One side of a robot's elbow turns on a short shaft, which must leave the middle of the joint open for cables. Measure from the joint's middle plane outward:

- Cables need everything up to 33 mm. A closed iron wall of the arm that turns here runs from there to 42 mm, and the shaft must not touch it.
- A tapered roller bearing, 50 mm bore and 20 mm wide, lies from 45 to 65 mm. The shaft presses its inner ring inward to set the preload.
- A seal for a 60 mm shaft lies from 66 to 74 mm.
- The fork's ear, of iron, runs from 79 to 122 mm with a 60 mm H7 bore. Its outer face has six M8 threads on an 86 mm circle, 18 mm deep.
- Shims of 0.2 to 0.8 mm go on that face, and must be changeable with bearing and seal in place.

The bearing loads the shaft with up to 60 kN radially. Make 1,000 a year, for dusty, splashed surroundings.

Preload comes from pushing the shaft inward, so it gets a flange outside the ear, with the shim under it deciding how far it goes.

The nose is 50 mm across and starts at 44 mm, 2 mm clear of the wall that shuts off the cables, or 1.7 mm with the thinnest shim. At 65 mm it steps up to 60 mm; that shoulder presses the bearing's ring, and the same diameter serves seal and ear. The bearing's centre stands 24 mm inside the ear, so 60 kN gives 1,440 N m and 68 MPa at 60 mm. Turned 42CrMo4 takes that easily.

Both seats are ground slightly under size, to 49.985 and 59.97 mm, so that the shaft slides. If it were pressed in, changing a shim would drag the bearing out.

The flange is 112 mm across and 14 mm thick. Six counterbores sink the screw heads, and two M8 threads between them let screws jack the shaft out.

CAD program (build123d, mm):

```python
"""Elbow shaft."""

import math
from typing import NamedTuple
from build123d import *

FORE, AFT, LEFT, RIGHT, UP, DOWN = (Vector(v) for v in ((1, 0, 0), (-1, 0, 0), (0, 1, 0), (0, -1, 0), (0, 0, 1), (0, 0, -1)))
PITCH = {3: 0.5, 4: 0.7, 5: 0.8, 6: 1, 8: 1.25, 10: 1.5, 12: 1.75, 16: 2, 20: 2.5, 24: 3}
CLEARANCE = {3: 3.4, 4: 4.5, 5: 5.5, 6: 6.6, 8: 9, 10: 11, 12: 13.5, 16: 17.5, 24: 26}
LEAD_IN = 0.8
SLIP = 0.03  # off the shaft of a located fit


class Holes(NamedTuple):
    """Like holes: their mouths, the way out of the metal, diameter and depth."""
    at: list
    out: Vector
    d: float
    depth: float
    tapped: bool = False
    through: bool = False

    def below(self, d, depth, tapped=False, through=False):
        """The holes that go on from the floors of these."""
        return Holes([Vector(p) - self.out * self.depth for p in self.at], self.out, d, depth, tapped, through)

    def from_behind(self):
        """The same through holes, seen from their other mouths."""
        return self._replace(at=[Vector(p) - self.out * self.depth for p in self.at], out=-self.out)

    def places(self, lift=0):
        return [facing(Vector(p) + self.out * lift, self.out).location for p in self.at]


class Ring(NamedTuple):
    """A bearing, seal, nut or spacer."""
    bore: float
    d: float
    width: float


def facing(at, out):
    return Plane(at, x_dir=LEFT if abs(out.X) > 0.9 else FORE, z_dir=out)


def polar(r, angle):
    return r * math.cos(math.radians(angle)), r * math.sin(math.radians(angle))


def spaced(count, first=0):
    return [first + 360 * k / count for k in range(count)]


def round_z(d, angles, z, centre=(0, 0)):
    return [(centre[0] + u, centre[1] + v, z) for u, v in (polar(d / 2, a) for a in angles)]


ELBOW_BEARING = Ring(50, 80, 20)
ELBOW_SEAL = Ring(60, 80, 8)
FORK_OUT = 122
SHAFT_CIRCLE, SHAFT_FLANGE_D, SHAFT_FLANGE_T = 86, 112, 14
SHIM = Ring(ELBOW_SEAL.bore + 1, SHAFT_FLANGE_D - 2, 0.5)  # picked from 0.2 to 0.8 to centre the arm and preload its bearings
SHAFT_SEAT_Y = FORK_OUT + SHIM.width
UPPER_HUB_Y = 74
ELBOW_BEARING_Y = UPPER_HUB_Y - ELBOW_SEAL.width - 1
ELBOW_SHAFT = (ELBOW_BEARING_Y - ELBOW_BEARING.width - 1, (ELBOW_BEARING.bore - SLIP / 2, ELBOW_BEARING_Y), (ELBOW_SEAL.bore - SLIP, SHAFT_SEAT_Y), (SHAFT_FLANGE_D, SHAFT_SEAT_Y + SHAFT_FLANGE_T))
SHAFT_SPOTS = Holes(round_z(SHAFT_CIRCLE, spaced(6), SHAFT_SEAT_Y + SHAFT_FLANGE_T), UP, 16, 9)
JACKING_TAPS = Holes(round_z(SHAFT_CIRCLE, spaced(2, 30), SHAFT_SEAT_Y + SHAFT_FLANGE_T), UP, 8, SHAFT_FLANGE_T, True, True)  # to draw the shaft
SHAFT_HOLES = SHAFT_SPOTS.below(CLEARANCE[8], SHAFT_FLANGE_T - SHAFT_SPOTS.depth, through=True)


def drill(*groups):
    """Plain and tapped holes; a blind thread's core hole runs three pitches on."""
    for holes in groups:
        with Locations(*holes.places()):
            Cylinder(holes.d / 2, holes.depth, align=(Align.CENTER, Align.CENTER, Align.MAX), mode=Mode.SUBTRACT)
            if holes.tapped and not holes.through:
                pitch = PITCH[holes.d]
                Cylinder(round(holes.d - pitch, 1) / 2, holes.depth + 3 * pitch, align=(Align.CENTER, Align.CENTER, Align.MAX), mode=Mode.SUBTRACT)


def section(points, plane=Plane.XZ):
    with BuildSketch(plane) as sketch:
        with BuildLine():
            Polyline(*points, close=True)
        make_face()
    return sketch.sketch.face()


def contour(steps, inside=False):
    """The (radius, z) points of a stepped shaft or bore, chamfered where a step stands free by enough."""
    way, z, points = -1 if inside else 1, steps[0], []
    radii = [None, *(d / 2 for d, _ in steps[1:]), None]
    for before, (d, end), after in zip(radii, steps[1:], radii[2:]):
        r = d / 2
        first, last = (other is None or way * (r - other) > LEAD_IN for other in (before, after))
        points += [(r - way * LEAD_IN, z), (r, z + LEAD_IN)] if first and not relieved(steps, z, inside) else [(r, z)]
        points += [(r, end - LEAD_IN), (r - way * LEAD_IN, end)] if last and not relieved(steps, end, inside) else [(r, end)]
        z = end
    return points


def reliefs(steps):
    """A shaft's thread reliefs: diameter, from, to."""
    return [(b[0], a[1], b[1]) for a, b, c in zip(steps[1:], steps[2:], steps[3:]) if b[0] < min(a[0], c[0])]


def relieved(steps, z, inside):
    return steps[0] < z < steps[-1][1] if inside else any(z in ends for _, *ends in reliefs(steps))


def turned(steps, hollow=None):
    """The half section of a turned piece."""
    inner = contour(hollow, True) if hollow else [(0, steps[0]), (0, steps[-1][1])]
    return section(contour(steps) + inner[::-1])


with BuildPart() as shaft:
    revolve(turned(ELBOW_SHAFT), Axis.Z)
    drill(SHAFT_SPOTS, SHAFT_HOLES, JACKING_TAPS)

result = shaft.part
```
